On top of a cleanroom robot's forearm, an electrical socket and an air exhaust filter pass through a flat 3 mm aluminium plate. Both must be sealed against the plate's outer face.

Take the socket's centre as datum, with x toward the tool and y to the left.
- Socket: M12 thread in a 12.4 mm hole, under a hexagonal collar 16 mm across flats.
- Filter: M8 thread in an 8.4 mm hole at x = −12, y = −11, under a collar 12 mm across flats. Two flats of each collar lie parallel to x.
- A nut below the plate pulls each collar down.
- Countersunk screw heads leave free the area from x = −24 to +16 and y = −21 to +17.
- IP54, 5 to 45 °C, alcohol wiping.
- 400 a year.

The two fittings stand only 16 mm apart, so one pad can serve both. It cannot turn or creep out as a loose washer might when a nut is tightened, and there is one piece to fit instead of two.

It is a rectangle of 32 × 30 mm with 6 mm corners, reaching from x = −22 to +10 and y = −17 to +13. That carries the whole of both collars; the filter's outer flat just reaches the edge. The holes repeat the plate's, 12.4 and 8.4 mm, and leave 5.9 mm of rubber between them.

EPDM suits alcohol and water. The sheet is 2 mm thick, to be squeezed to about 1.7 mm, which lets it follow both collars even if one nut is tighter. A steel-rule die cuts outline and holes together, so their spacing is always right.

The model, in CadQuery:

```python
"""Socket pad. The socket's centre, the brief's datum, lies at x = 243, y = 2 here, and the plate's outer face at z = 54.8.
The pad is drawn as thick as cut, about the middle of its squeezed gap, so it dips 0.15 into the plate."""

import cadquery as cq

SQUEEZED = 0.8

TOP_Z = 51
TOP_THICK = 3
TOP_FACE = TOP_Z + SQUEEZED + TOP_THICK

SOCKET_PAD, SOCKET_PAD_THICK, SOCKET_PAD_SQUEEZED = (221, 253, 15), 2, 1.7  # it seals the user's socket and the exhaust filter
USER_SOCKET, EXHAUST = (243, 2), (231, -9)

x0, x1, half = SOCKET_PAD

sheet = (
    cq.Workplane("XY", origin=(0, 0, TOP_FACE + (SOCKET_PAD_SQUEEZED - SOCKET_PAD_THICK) / 2))
    .center((x0 + x1) / 2, 0)
    .rect(x1 - x0, 2 * half)
    .extrude(SOCKET_PAD_THICK)
    .edges("|Z")
    .fillet(6)
    .faces(">Z")
    .workplane(origin=(0, 0, 0))
    .pushPoints([USER_SOCKET])
    .hole(12.4)
    .faces(">Z")
    .workplane(origin=(0, 0, 0))
    .pushPoints([EXHAUST])
    .hole(8.4)
)

result = sheet
```
